A drone's two-blade propeller needs blades that fold for transport and swing straight when it turns. This one is for rotors that turn anticlockwise, seen from above.

- The blade pivots 25 mm from the rotor axis. Neighbouring rotor axes are 650 mm apart, and 50 mm must stay free between discs.
- A bronze bush, 10 mm outside and 11 mm high, is fixed in the blade. It has a groove 3 mm wide and 0.5 mm deep round its middle, and its outside is knurled.
- The hub leaves 12 mm of height at the pivot, with a 0.5 mm washer above and below.
- The hub's centre block begins 13.5 mm from the pivot axis. The blade must fold at least 90° either way.
- At 6,300 rpm the blade pulls outward with 2,300 N and lifts 54 N.
- Outdoors, 0 to 40 °C.
- Need: 1,800 a year, closely alike in weight.

A twisted blade wanted 1,800 times a year, each like the last, is a moulding. PA6 with 30 % glass gives it strength and stiffness.

The root comes first. The 2,300 N pull on a 10 × 11 mm bush gives 21 MPa of bearing pressure. The eye is 26 mm across, so it passes the hub's block by 0.5 mm. It is 6.3 mm thick, with a boss 11 mm high round the bush that fills the height between the washers. Nylon flows into the bush's groove, which holds it lengthwise, and into its knurl, which keeps it from turning. A tapering tongue leads the pull from eye to blade.

The tip runs at 300 mm radius, which leaves the 50 mm between discs. The chord is widest, about 56 mm, at a quarter of the radius. From 126 mm outward the angle falls from 16° to 7°, which holds the pitch near 225 mm. The section thins from 4.4 to 1.8 mm. The blade rises 5 mm toward the tip, so its outward pull offsets part of the bending from lift.

The part in CadQuery (millimetres):

```python
"""Anticlockwise blade. The origin is on the pivot axis at the bush's mid-height, x points outward and z up; the radii in BLADE_ROWS count from the rotor axis."""

from math import asin, cos, radians, sin, sqrt, tan
import cadquery as cq

PROP_R = 300
BLADE_PIVOT = 25
ROOT_T = 11
ROOT_BOSS_R = 8.5
EYE_T, ROOT_R, ROOT_TONGUE = 6.3, 13, 26
BUSH_D = 10
BUSH_GROOVE = (3, 0.5)
BLADE_ROWS = [                                 # radius, leading edge, trailing edge, angle, thickness, rise
    (31, 8, -8, 0, 4, 0), (39, 11.5, -14, 3, 4.4, 0), (49, 14, -24, 12, 4.4, 0), (61, 16, -32, 19, 4.4, 0.2), (76, 17, -35.5, 21, 4.3, 0.5),
    (96, 17, -35, 20, 4.2, 0.8), (126, 16.5, -32, 16, 3.9, 1.3), (165, 15.5, -27, 12, 3.4, 2), (210, 13.5, -21, 10, 2.9, 3),
    (255, 11, -15.5, 8, 2.4, 4), (PROP_R, 8.5, -10, 7, 1.8, 5)]
TRAILING_LAND, CAMBER, TIP_R = 0.8, 0.035, 11


def turned(profile):
    """A body of revolution about z from its (radius, z) outline."""
    return cq.Workplane("XZ").polyline(profile).close().revolve(360, (0, 0, 0), (0, 1, 0))


def teardrop(r, tail_r, tail_x):
    a = asin((r - tail_r) / -tail_x)
    front, back = (-r * sin(a), r * cos(a)), (tail_x - tail_r * sin(a), tail_r * cos(a))
    return (
        cq.Workplane("XY")
        .moveTo(front[0], -front[1])
        .threePointArc((r, 0), front)
        .lineTo(*back)
        .threePointArc((tail_x - tail_r, 0), (back[0], -back[1]))
        .close()
    )


def camber_point(row, share):
    """(y, z) of the mean line, at that share of the chord from the leading edge."""
    _, lead, trail, angle, _, rise = row
    y = lead + (trail - lead) * share
    return y, rise + y * tan(radians(angle)) + 4 * CAMBER * (lead - trail) * share * (1 - share) * min(angle / 7, 1)


def airfoil(row):
    """A four-digit section about the mean line, from the trailing edge round the nose and back."""
    points = []
    for k in range(-7, 8):
        c = (k / 7) ** 2
        half = 5 * row[4] * (0.2969 * sqrt(c) - 0.126 * c - 0.3516 * c ** 2 + 0.2843 * c ** 3 - 0.1036 * c ** 4) + TRAILING_LAND / 2 * c * c
        y, z = camber_point(row, c)
        points.append((y, z + (half if k > 0 else -half)))
    section = cq.Workplane("YZ", origin=(row[0] - BLADE_PIVOT, 0, 0))
    return section.spline(points, parameters=list(range(len(points)))).close().val()


BUSH_OUTSIDE = [(BUSH_D / 2, ROOT_T / 2), (BUSH_D / 2, BUSH_GROOVE[0] / 2), (BUSH_D / 2 - BUSH_GROOVE[1], BUSH_GROOVE[0] / 2)]
BUSH_OUTSIDE += [(r, -z) for r, z in reversed(BUSH_OUTSIDE)]


def blade_outside():
    blade = cq.Workplane(obj=cq.Solid.makeLoft([airfoil(row) for row in BLADE_ROWS]))
    tip = (PROP_R - BLADE_PIVOT - TIP_R - 0.5, (BLADE_ROWS[-1][1] + BLADE_ROWS[-1][2]) / 2)
    tip_waste = (
        cq.Workplane("XY")
        .center(tip[0] + 3 + TIP_R, tip[1])
        .rect(2 * TIP_R, 4 * TIP_R)
        .extrude(TIP_R, both=True)
        .cut(cq.Workplane("XY").center(*tip).circle(TIP_R).extrude(2 * TIP_R, both=True))
    )

    # the eye, and a tongue that slopes from it into the blade
    slope = (
        cq.Workplane("XZ")
        .polyline([(-ROOT_R, EYE_T / 2), (-ROOT_TONGUE - 5, 1.2), (-ROOT_TONGUE - 5, EYE_T), (-ROOT_R, EYE_T)])
        .close()
        .extrude(2 * ROOT_R, both=True)
    )
    boss = cq.Solid.makeCone(ROOT_BOSS_R, ROOT_BOSS_R - 0.5, (ROOT_T - EYE_T) / 2, pnt=cq.Vector(0, 0, EYE_T / 2))
    root = (
        teardrop(ROOT_R, 4, -ROOT_TONGUE)
        .extrude(EYE_T / 2, taper=1.5)
        .cut(slope)
        .union(cq.Workplane(obj=boss))
        .mirror("XY", union=True)
        .rotate((0, 0, 0), (0, 0, 1), 180)
    )
    return blade.cut(tip_waste).union(root, clean=True)


def make_blade_ccw():
    """Blades are weighed and paired to 0.1 g; each propeller is then balanced on a mandrel, by sanding."""
    return blade_outside().cut(turned([(0, ROOT_T / 2), *BUSH_OUTSIDE, (0, -ROOT_T / 2)]))


result = make_blade_ccw()
```
